A lathe chuck needs 1,200 top jaws a year that the customer cuts to the shape of the work, then grips with at up to 28.7 kN a jaw in coolant. Taking the outer end of the seat, on the pitch line of its serrations, as datum, the jaw sits on crosswise serrations of 1.5 mm x 60 degrees along 64.5 mm, over a tongue 14 mm wide that stands 3.5 mm above the pitch line, and is held by two M12 x 25 cap screws 25 mm apart, centred 36.5 mm in, whose thread starts at the tongue's top. The chuck's axis is 103 mm in from the datum when open and 99 mm when closed, the opposite jaw needs the far side of it, and 50 mm is free above the pitch line.

The customer has to bore this jaw on the lathe, so it is C45 flat bar, milled and left soft.

It is 95 mm long, which stops 4 mm short of the axis when closed and leaves plenty of metal to cut away. It is 35 mm wide and 33.5 mm high.

The serrations run straight across. Grip shears them over about half their length on the 21 mm of width beside the slot: 28,700 / (64.5 x 21 / 2) = 42 MPa, which soft steel carries.

The slot's floor is 4 mm above the pitch line, 0.5 mm clear of the tongue. The screw heads seat at 11 mm, with 7 mm of steel beneath them. That puts 14 mm of each 25 mm screw below the pitch line. The heads end 10.5 mm below the top, so the jaw's upper part can be stepped or faced without reaching them.

The model, in build123d:

```python
"""Soft jaw."""

from math import radians, tan
from build123d import *

edge = 0.5  # broken edges
pitch = 1.5
flank = 30
tooth_h = 1.1
slot_w = 14
jaw_bolt_pitch = 25
root = pitch / 4 / tan(radians(flank))  # from the pitch line
crest = tooth_h - root
soft_l, soft_w, soft_h, soft_slot_z = 95, 35, 33.5, 4
soft_bolts, soft_cbore, soft_mouth = [-24 - k * jaw_bolt_pitch for k in (0, 1)], 19, 20.5
soft_teeth = 49
soft_hole = 13
soft_seat = 11
MID = Align.CENTER
MAX = Align.MAX


def teeth(start, count):
    """The outline of a row of teeth that point up, from a root at x = start toward -x."""
    run = tooth_h * tan(radians(flank))
    tooth = [(0, -root), (run, crest), (pitch - run, crest)]
    return [(start - k * pitch - u, v) for k in range(count) for u, v in tooth] + [(start - count * pitch, -root)]


with BuildPart() as jaw:
    with BuildSketch(Plane.XY.offset(root)) as plan:
        Rectangle(soft_l, soft_w, align=(MAX, MID))
        chamfer(plan.vertices(), edge)
    extrude(amount=soft_h - root)
    chamfer(jaw.edges().group_by(Axis.Z)[-1], edge)
    with BuildSketch(Plane.XZ):
        row = [(x, -z) for x, z in teeth(-pitch / 2, soft_teeth)]
        Polygon(*row, (row[-1][0], pitch), (row[0][0], pitch), align=None)
    extrude(amount=soft_w / 2, both=True)
    with Locations((0, 0, soft_slot_z)):
        Box(soft_l, slot_w, soft_h, align=(MAX, MID, MAX), mode=Mode.SUBTRACT)
    with Locations(*[(x, 0, soft_h) for x in soft_bolts]):
        CounterBoreHole(soft_hole / 2, soft_cbore / 2, soft_h - soft_seat)
        CounterSinkHole(soft_hole / 2, soft_mouth / 2, counter_sink_angle=90)

result = jaw.part
```
